One leg on each side of a walking toy must both swing and rock. The leg rocks on a pin; this part holds that pin and swings with it. Datum: the upright swing axis, at the top of the plate below, mm.
- Below: a fixed 1.8 mm peg, 1.75 high. Above: a deck with its underside at 9.6 and a 2.55 mm hole running up to 11.8, where it is open.
- Rocking pin: steel, 1.5 × 9, knurled at one end, crossing the axis at 6.5. It must not creep out.
- Leg: hub 3.6 across and 6.2 wide. A tail 3.2 wide leaves inward and the arm leaves outward. It rocks 10.7° down and 10° up. At 11.5° its heel must land on this part, 1.75 out from the axis and 0.6 to 1.35 high.
- Inward: a turning cup, 7.4 across and 1.6 high, centred 5.8 from the axis.
- Motion: 12° each way, six times a second. Load: the leg presses the rocking pin inward with 1.2 N and upward with 0.24 N; also falls of the 48 g toy from 0.75 m.
- 400,000 a year.

A closed frame round the leg supports the rocking pin at both ends. I mould it in acetal, which turns on plain pivots and grips a pressed pin. The mould pulls straight through the frame's window.

The cheeks are 1.2 mm thick and 6.6 mm apart, and their 1.485 mm holes take the pin, whose knurl bites into one of them and holds it. A 2.4 mm pivot on the roof turns in the deck, and a 1.95 mm hole in the floor takes the peg. The pivots lie about 10 mm apart with the rocking pin between them, so its 1.2 N puts no more than about 0.7 N on either.

The inner side stops 1.75 mm from the axis, which clears the cup by 0.35 mm in mid-swing and by about 0.2 mm at the ends. On the outer side the cheeks go on to 3.6 mm, but the floor also ends at 1.75 mm. This lets the leg's heel come down in front of it and land on its edge.

The part in CadQuery (millimetres):

```python
"""Carrier. The frame at a middle hip: it turns between the gear plate and the deck, and the leg rocks in it.

Heights count from the ground under the toy: the datum, the top of the plate below, lies at z = 19.5. +x points outward."""

import math
import cadquery as cq


def tan(angle):
    return math.tan(math.radians(angle))


wall = 1.2
play = 0.2                    # running clearance of mouldings
close_play = 0.15             # in the middle legs' drive, where play is taken off the foot's lift
press = 0.015                 # a pin's plain shank in plastic; the knurl that holds it stands 0.1 prouder and is not drawn
wide_lead_in = 0.5
belly = 14.5
floor_top = belly + wall
gear_z, gear_face = floor_top + play, 2.2
gear_top = gear_z + gear_face
plate_z = gear_top + play
plate_top = plate_z + wall
deck_top = 30.3
deck_z = deck_top - wall
pin_d = 1.5
long_pin_length = 9
lift_z = 26
tail_z = 22.8
carrier_r, carrier_half, carrier_pivot_d, carrier_foot_d = (-1.75, 3.6), long_pin_length / 2, 2.4, 1.8
carrier_z, carrier_top, carrier_pivot_top = plate_top + close_play, deck_z - close_play, deck_top + 1.3


def pad(half, z0, z1, end, taper):
    """A rectangle at x = 0 drawn out to x = end; with taper it narrows on the way."""
    by = abs(end) * tan(taper)
    return (
        cq.Workplane("YZ", origin=(0, 0, (z0 + z1) / 2))
        .rect(2 * half, z1 - z0)
        .workplane(offset=end)
        .rect(2 * (half - by), z1 - z0 - 2 * by)
        .loft(ruled=True, combine=True)
    )


def turned(profile, plane="XZ", origin=(0, 0, 0)):
    """A profile of (radius, height) revolved about the plane's y axis."""
    return cq.Workplane(plane, origin=origin).polyline(profile).close().revolve(360, (0, 0, 0), (0, 1, 0))


inner, outer = carrier_r
inner_half, outer_half = [
    pad(carrier_half, carrier_z, carrier_top, end, 0.6)
    .cut(pad(carrier_half - wall, carrier_z + wall, carrier_top - 1, end, -0.6))
    for end in carrier_r
]
carrier = inner_half.union(outer_half)

tail_room = (
    cq.Workplane("YZ", origin=(-inner, 0, (plate_z + tail_z) / 2))
    .rect(2 * (carrier_half - wall + 0.04), tail_z - plate_z)
    .extrude(outer + inner)
)

pivot = (
    cq.Workplane("XY", origin=(0, 0, carrier_top - 0.1))
    .circle(carrier_pivot_d / 2)
    .extrude(carrier_pivot_top - carrier_top + 0.1)
    .faces(">Z")
    .chamfer(wide_lead_in)
)

foot_r = (carrier_foot_d + close_play) / 2
foot_bore = turned([
    (0, carrier_z),
    (foot_r + play, carrier_z),
    (foot_r, carrier_z + play),
    (foot_r, tail_z),
    (0, tail_z),
])

pin_r, pin_mouth = (pin_d - press) / 2, 0.15
pin_bore = turned([
    (0, carrier_half),
    (pin_r + pin_mouth, carrier_half),
    (pin_r, carrier_half - pin_mouth),
    (pin_r, -carrier_half),
    (0, -carrier_half),
], "XY", (0, 0, lift_z))

result = carrier.cut(tail_room).union(pivot).cut(foot_bore).cut(pin_bore)
```
